- Seat for a glass bell jar on a vacuum chamber. The jar is set down by hand, unclamped, and must be centred and sealed.
- Datum: chamber axis, top edge of the chamber wall at z 0. The wall is 142 mm inside, 150 mm outside.
- Jar: ground flange, 134 mm inside, 160 mm outside, edge bevelled 1 mm. The glass must never touch metal below it.
- Seal: rubber ring, 142.24 mm bore, 5.33 mm cord, 75 Shore; to be squeezed by about a fifth.
- A loose soot liner, 137 mm across, stands inside with its top at z 5.5, and lifts out through this part.
- Vacuum presses the jar down with 1.7 kN (0.101 MPa over 147.6 mm).
- A valve beside it limits the diameter to 190 mm.
- Ethanol, argon, soot; wiped clean after each run.
- Yearly need: 30.

The groove does most of the work here. It is 6.2 x 3.5 mm, or 21.7 mm², while the cord has 22.3 mm². Rubber hardly compresses, so the groove can't swallow the ring and the glass can't reach the seat. Under vacuum the ring stands 4.3 mm high, squeezed by 19%, with the glass 0.8 mm clear.

- **Recess, 161.5 x 3.5 mm:** centres the jar within 0.75 mm, on the unsqueezed ring too. There the glass stands 1.83 mm above the seat and its bevel ends at 2.83 mm, while the recess's straight wall ends at 3 mm. In a recess 3 mm deep the wall would end at 2.5 mm. The jar could then sit 1.08 mm off centre, and the vacuum would drag its bevel down the steel lead-in, which can chip it.
- **Seat at z 6:** half a millimetre above the liner, so the glass clears that too.
- **Bore, 138 mm:** lets the liner out with 0.5 mm a side.
- **Hub below the flange, 2 mm deep:** leaves 2.5 mm of steel under the groove. Without it there would be 0.5 mm.
- **Spigot, 141.9 mm:** reaches 3 mm into the wall and centres the flange for welding.

The ring is cut from 304 plate and turned. Recess, seat and groove are finished in one set-up after welding, because the weld's pull would spoil a seat cut before it.

The part in FreeCAD (millimetres):

```python
"""Top flange. The vacuum squeezes the ring by a fifth, which leaves the glass clear of the seat; the groove is too small to swallow it.
The recess centres the jar, on the unsqueezed ring too, and the hub stiffens the flange under the groove.
Here z 0 is the flange's underside, 2 mm above the top edge of the chamber wall."""

import FreeCAD as App
import Part
from FreeCAD import Vector

EDGE = 0.3
LEAD_IN = 0.5
COLLAR_D, COLLAR_WALL = 150, 4
COLLAR_BORE = COLLAR_D - 2 * COLLAR_WALL
SPIGOT_D = COLLAR_BORE - 0.1
FLANGE_D = 174
FLANGE_T = 7.5
FLANGE_RIM_R = 2
FLANGE_BORE, FLANGE_SPIGOT, JAR_SEAT, JAR_PLAY = 138, 3, 3.5, 1.5
HUB_D, HUB_FOOT_D, HUB_T = 166, 158, 2  # under the flange
SEAL_BORE = 142.24
GROOVE_W = 6.2
GROOVE_DEPTH = 3.5
JAR_FLANGE_D = 160


def half_section(*corners):
    """The (r, z) section of a turned piece."""
    points = [Vector(r, 0, z) for r, z in corners]
    return Part.Face(Part.makePolygon(points + points[:1]))


def rims(piece, d):
    """The round edges about z at a diameter."""
    return [e for e in piece.Edges
            if isinstance(e.Curve, Part.Circle) and abs(2 * e.Curve.Radius - d) < 1e-6]


seat, foot = FLANGE_T - JAR_SEAT, -HUB_T - FLANGE_SPIGOT
bore_r = FLANGE_BORE / 2
spigot_r = SPIGOT_D / 2
groove_r = SEAL_BORE / 2
recess_r = (JAR_FLANGE_D + JAR_PLAY) / 2

section = half_section(
    # bore
    (bore_r + EDGE, foot),
    (bore_r, foot + EDGE),
    (bore_r, seat - EDGE),
    (bore_r + EDGE, seat),
    # groove
    (groove_r, seat),
    (groove_r, seat - GROOVE_DEPTH),
    (groove_r + GROOVE_W, seat - GROOVE_DEPTH),
    (groove_r + GROOVE_W, seat),
    # recess
    (recess_r, seat),
    (recess_r, FLANGE_T - LEAD_IN),
    (recess_r + LEAD_IN, FLANGE_T),
    # rim
    (FLANGE_D / 2, FLANGE_T),
    (FLANGE_D / 2, 0),
    # hub
    (HUB_D / 2, 0),
    (HUB_FOOT_D / 2, -HUB_T),
    # spigot
    (spigot_r, -HUB_T),
    (spigot_r, foot + EDGE),
    (spigot_r - EDGE, foot),
)
flange = section.revolve(Vector(0, 0, 0), Vector(0, 0, 1), 360)

result = flange.makeFillet(FLANGE_RIM_R, rims(flange, FLANGE_D))
Part.show(result)
```
